This part holds the motor of a flooded underwater thruster in the middle of its nozzle. From the nozzle's inlet rim, plus toward the nose:
the nozzle has four pockets at 45°, 8.4 mm wide, with their floor at -13 and ending at 42.5 mm radius, with radial 2.9 mm tapping screws at -8. Two flanged bushes of 7 mm outside diameter seat at +8 and -27. A stator of 11 mm bore is bonded on from -10 to -24, and the magnets turning round it clear it by only 0.5 mm. The propeller's 41 mm hub starts at -8. A 41 mm nose cone stands at +8 on two 2.9 mm screws, 14.5 mm either side of the axis. The stator comes with its cable already potted on, 7 mm across there and 12.5 mm off the axis. Thrust is 50 N either way, torque 0.6 N m at peak, in sand-laden sea water; 240 a year.

A 0.5 mm magnet gap needs bushes and stator true to one another, while the rest is an awkward shape under light load. So it is printed in PA12 powder, and only the bush seats and the stator's seat are then cut, in one holding.

A central tube carries everything that must be true: 7 mm bore, 10.9 mm outside under the stator, which leaves room for adhesive, and a 13 mm shoulder at -10. A 3 mm web joins it to a 41 mm skirt that ends at -7, 1 mm short of the propeller's hub.

Four arms cross the water. Each is an ellipse with its long side along the flow, 14 x 4.4 mm at the root. A quarter of the thrust, 12.5 N x 23 mm, gives about 3.5 MPa; peak torque adds 3. The arms end in blocks 8 mm wide with pilot holes. The blocks end at 42.3 mm radius, which gives them the same 0.2 mm of room as at their sides. A print's usual error of 0.3 mm over these 85 mm takes 0.15 mm of it at each end; blocks that ended at 42.5 mm, just where the pockets do, would leave nothing for it.

A slot from the cable's hole out through the skirt lets the potted cable be laid in sideways.

The model, in FreeCAD:

```python
"""Thruster base."""

import FreeCAD as App
import Part
from FreeCAD import Vector

SIDES = (1, -1)  # either side of the axis
POD_D = 41
BASE_FRONT, BASE_BACK, BASE_WEB = 8, -7, 3
ARM_R = 42.3  # 0.2 short of the pockets' ends, for the print's error
ARM_SCREW_Z = -8
ARM_BLOCK = (8.5, 8, 10)
ARM_ANGLES = (45, 135, 225, 315)
NOSE_SCREW_X = 14.5
LEAD_Y = 12.5
LEAD_D = 7
STATOR_BORE = 11
STATOR_FRONT = -10
TUBE_END = -27
BUSH_D = 7
ORIGIN, Z = Vector(0, 0, 0), Vector(0, 0, 1)


def profile(*corners):
    """A half section to revolve about Z, through corners (diameter, z) or (diameter, z, chamfer)."""
    spots, points = [Vector(0, c[0] / 2, c[1]) for c in corners], []
    for k, corner in enumerate(corners):
        near = (spots[k - 1], spots[(k + 1) % len(spots)])
        points += [spots[k] + (p - spots[k]).normalize() * corner[2] for p in near] if len(corner) == 3 else [spots[k]]
    return Part.Face(Part.makePolygon(points + points[:1]))


def bore(d, depth, top, direction=Vector(0, 0, -1)):
    """The cutter for a hole from top along direction."""
    return Part.makeCylinder(d / 2, depth, top, direction)


web = BASE_FRONT - BASE_WEB
base = profile((BUSH_D, BASE_FRONT, 0.3), (POD_D, BASE_FRONT), (POD_D, BASE_BACK), (POD_D - 5, BASE_BACK), (POD_D - 5, web), (STATOR_BORE + 2, web),
               (STATOR_BORE + 2, STATOR_FRONT), (STATOR_BORE - 0.1, STATOR_FRONT), (STATOR_BORE - 0.1, TUBE_END, 0.4), (BUSH_D, TUBE_END, 0.3)).revolve(ORIGIN, Z, 360)

stations = [(POD_D / 2 - 1.5, 0.5, 2.2, 7), (ARM_R - ARM_BLOCK[0] + 1, ARM_SCREW_Z, 1.8, 4.6)]
sections = []
for radius, z, thick, chord in stations:
    ellipse = Part.Ellipse(Vector(radius, 0, z + chord), Vector(radius, -thick, z), Vector(radius, 0, z))
    sections.append(Part.Wire([ellipse.toShape()]))
length, width, height = ARM_BLOCK
block = Part.makeBox(length, width, height, Vector(ARM_R - length, -width / 2, ARM_SCREW_Z - height / 2))
arm = Part.makeLoft(sections, True, False).fuse(block)
arm = arm.cut(bore(2.3, 7.5, Vector(ARM_R, 0, ARM_SCREW_Z), Vector(-1, 0, 0)))
for angle in ARM_ANGLES:
    base = base.fuse(arm.rotated(ORIGIN, Z, angle))

for s in SIDES:
    base = base.fuse(Part.makeCylinder(3.8, 10, Vector(s * NOSE_SCREW_X, 0, BASE_FRONT - 10)))
base = base.removeSplitter()
for s in SIDES:
    base = base.cut(bore(2.3, 8.5, Vector(s * NOSE_SCREW_X, 0, BASE_FRONT)))
for s in SIDES:
    base = base.cut(bore(LEAD_D + 0.3, BASE_WEB, Vector(0, s * LEAD_Y, BASE_FRONT)))
# the stator's cable is laid in through this slot
slot = Part.makeBox(LEAD_D + 0.3, POD_D / 2, BASE_FRONT - BASE_BACK, Vector(-(LEAD_D + 0.3) / 2, LEAD_Y, BASE_BACK))
base = base.cut(slot)

result = base.removeSplitter()
Part.show(result)
```
